- Stands over a turning worm in a closed gear case. It keeps thrown oil off the vent and leads it down to a gutter that feeds the worm's bearings.
- Datum: the worm's axis at mid-length.
- Flat front and rear walls, 54 each side of the axis; roof 72.5 above it.
- Gutter floor 4 above the axis, 9 wide along each wall, with a 2 radius in its corners.
- Lugs on both walls leave 65.5 free along the axis.
- The vent is in the rear wall, 60.5 above the axis.
- The worm is 42.7 in diameter.
- It has to go in through a round 112 opening in the front wall, below the gutter, and no fastener may work loose into the gears.
- Hot gear oil; no load but splash. 4,000 a year.

With no fasteners allowed, the shield has to hold itself. I use 0.5 spring steel strip, laser cut and rolled into an arch that is more open than it sits, so it presses against both walls.

Drawn in place, the arch has an outside radius of 54.2, which is 0.2 more than the half-width between the walls. Its top stays 1.5 below the roof. Straight legs of 11.8 run down the walls and stand in the rounded corners of the gutter, so oil on the inner face drains straight into it. At the vent's height the arch passes between vent and worm.

The strip is 64 wide along the axis. That leaves 0.75 to the lugs at each end, and lets it go through the 112 opening end first. It must be bent on the way in, which thin spring strip allows.

The model, in CadQuery:

```python
"""Splash shield. The origin is the centre of the arch, 16.8 above the worm's axis at mid-length; x runs along the worm and z points up."""

import math
import cadquery as cq

MODULE = 3
TEETH = 30
SHIFT = 0.5
WORM_PITCH_D = 36.7
LEAD_ANGLE = math.degrees(math.asin(MODULE / WORM_PITCH_D))
LEAD = math.pi * MODULE / math.cos(math.radians(LEAD_ANGLE))
WHEEL_PITCH_D = TEETH * LEAD / math.pi
CENTRES = round((WORM_PITCH_D + WHEEL_PITCH_D) / 2 + SHIFT * MODULE, 2)
HEIGHT, DEPTH, OUT_Z = 225, 124, 79.5
WALL = 8
WORM_Z = OUT_Z + CENTRES
GUTTER_Z = WORM_Z + 4
GUTTER_R = 2
SHIELD, SHIELD_LENGTH, SHIELD_GRIP, SHIELD_PLAY = 0.5, 64, 0.2, 1.5
SHIELD_R = DEPTH / 2 - WALL + SHIELD_GRIP
SHIELD_Z = HEIGHT - WALL - SHIELD_PLAY - SHIELD_R
SHIELD_LEG = SHIELD_Z - GUTTER_Z - GUTTER_R / 2  # its feet stand in the round of the floor

inner_r = SHIELD_R - SHIELD

shield = (
    cq.Workplane("YZ")
    .moveTo(-SHIELD_R, -SHIELD_LEG)
    .lineTo(-SHIELD_R, 0)
    .threePointArc((0, SHIELD_R), (SHIELD_R, 0))
    .lineTo(SHIELD_R, -SHIELD_LEG)
    .lineTo(inner_r, -SHIELD_LEG)
    .lineTo(inner_r, 0)
    .threePointArc((0, inner_r), (-inner_r, 0))
    .lineTo(-inner_r, -SHIELD_LEG)
    .close()
    .extrude(SHIELD_LENGTH / 2, both=True)
)

result = shield
```
